Closing the top of a valve's air cylinder, this part holds the spring, stops the piston and lets in the control air. The cylinder's top face is the datum. The barrel is 28.4 mm across, with an M26.5 x 0.75 female thread 8.5 mm deep. The spring is 16.5 mm inside and 22.5 mm outside; its upper end belongs 2 mm down, where it is squeezed by 6.5 mm. The piston's hub, 15.3 mm across, must be stopped 10 mm down. The hub has a 5.2 mm bore from 10.5 to 16 mm down when shut, through which it needs its air, sealed, over 0.5 mm of travel. A 1/8 NPT fitting screws in from above, up to 13 mm of height is free, and the part must not turn with the fitting. Air reaches 8.3 bar and the upward load 890 N. 5,000 a year.

Turned from 6061-T6, with spigot and thread in one chucking so that the spigot enters the piston's bore without binding.

A central boss, 15.3 mm across, ends at 10 mm as the piston's stop. It also gives the air port its depth: the drilling goes 10 mm down from the top. The spring sits round the boss in a recess 23.7 mm across, with 0.6 mm a side.

From the boss a 5.08 mm spigot runs on 4.5 mm into the piston. It has an O-ring groove and a 1.5 mm air hole, and is 4 mm deep in the bore even when shut.

The threaded skirt reaches 8.5 mm down, more than the 6.5 mm of spring squeeze, so the thread catches before the spring pushes back. The flange is only 2.4 mm high. Two 4.2 mm holes on a 16.6 mm circle take a pin wrench that holds the cap against the fitting.

The part in CadQuery (millimetres):

```python
"""Cap."""

from math import radians, tan
import cadquery as cq

BREAK = 0.3  # chamfer on plain edges
AIR_PLAY = 0.12  # on the diameter of aluminium pieces that slide or spigot; anodising takes up a third of it
RELIEF_UNDER = 1.5
POINT = 140  # drill point angle
BARREL_D = 28.4
STEM_BORE = 5.2
CAP_THREAD, CAP_PITCH, CAP_THREAD_L = 26.5, 0.75, 8.5  # M26.5 x 0.75; engages with the spring slack
CAP_H = 2.4
CAP_R = 1.8
CAP_RELIEF, CAP_LEAD = 1.5, 0.5
PIN_D, PIN_CIRCLE = 4.2, 16.6
PIN_HOLES = [(side * PIN_CIRCLE / 2, 0, CAP_H) for side in (-1, 1)]  # for a pin wrench
PIN_DEPTH = 2.8
AIR_THREAD = 10.13
AIR_TAPER = 1 / 16
AIR_MOUTH = 11.3
AIR_THREAD_L, AIR_DRILL, AIR_DEPTH, AIR_WAY = 8, 8.3, 10, 1.5
SKIRT_BORE, ROOF, HUB_D, STOP_DEPTH, SPIGOT_L = 23.7, 2, 15.3, 10, 4.5
STEM_SEAL = {"cord": 1, "width": 1.4, "depth": 0.85, "stretch": 0}  # 15% squeeze
CAP_NECK = CAP_THREAD - RELIEF_UNDER * CAP_PITCH
STEM_D = STEM_BORE - AIR_PLAY
SPIGOT_SEAL_Z = STEM_SEAL["width"] + BREAK - STOP_DEPTH - SPIGOT_L
AIR_SMALL_END = AIR_THREAD - AIR_TAPER * AIR_THREAD_L


def turned(*corners):
    """A turned piece, from the (diameter, height) corners of its half section."""
    return (
        cq.Workplane("XZ")
        .polyline([(d / 2, z) for d, z in corners])
        .close()
        .revolve(360, (0, 0, 0), (0, 1, 0))
    )


def point_length(d):
    return d / 2 / tan(radians(POINT / 2))


def drilled(mouth, d, depth):
    """The cutter for a hole, down from its mouth, that ends in the drill's point."""
    return turned((0, 0), (d, 0), (d, -depth), (0, -depth - point_length(d))).translate(mouth)


tip = -STOP_DEPTH - SPIGOT_L
groove_d = STEM_BORE - 2 * STEM_SEAL["depth"]
groove_bottom = SPIGOT_SEAL_Z - STEM_SEAL["width"] / 2
groove_top = SPIGOT_SEAL_Z + STEM_SEAL["width"] / 2

cap = turned(
    (AIR_WAY, tip), (STEM_D - 2 * BREAK, tip), (STEM_D, tip + BREAK),
    (STEM_D, groove_bottom), (groove_d, groove_bottom), (groove_d, groove_top), (STEM_D, groove_top),
    (STEM_D, -STOP_DEPTH), (HUB_D, -STOP_DEPTH), (HUB_D, -ROOF),
    (SKIRT_BORE, -ROOF), (SKIRT_BORE, -CAP_THREAD_L),
    (CAP_THREAD - 2 * CAP_LEAD, -CAP_THREAD_L), (CAP_THREAD, -CAP_THREAD_L + CAP_LEAD),
    (CAP_THREAD, -CAP_RELIEF), (CAP_NECK, -CAP_RELIEF), (CAP_NECK, 0), (BARREL_D, 0),
    (BARREL_D, CAP_H), (AIR_WAY, CAP_H),
)
cap = cap.faces(">Z").edges(cq.selectors.RadiusNthSelector(-1)).fillet(CAP_R)
cap = cap.cut(drilled((0, 0, CAP_H), AIR_DRILL, AIR_DEPTH))
# the thread is cut with its taper, and drawn plain at its small end
cap = (
    cap.faces(">Z")
    .workplane(origin=(0, 0, CAP_H))
    .cskHole(AIR_SMALL_END, AIR_MOUTH, 90, depth=AIR_THREAD_L)
)
for mouth in PIN_HOLES:
    cap = cap.cut(drilled(mouth, PIN_D, PIN_DEPTH))

result = cap
```
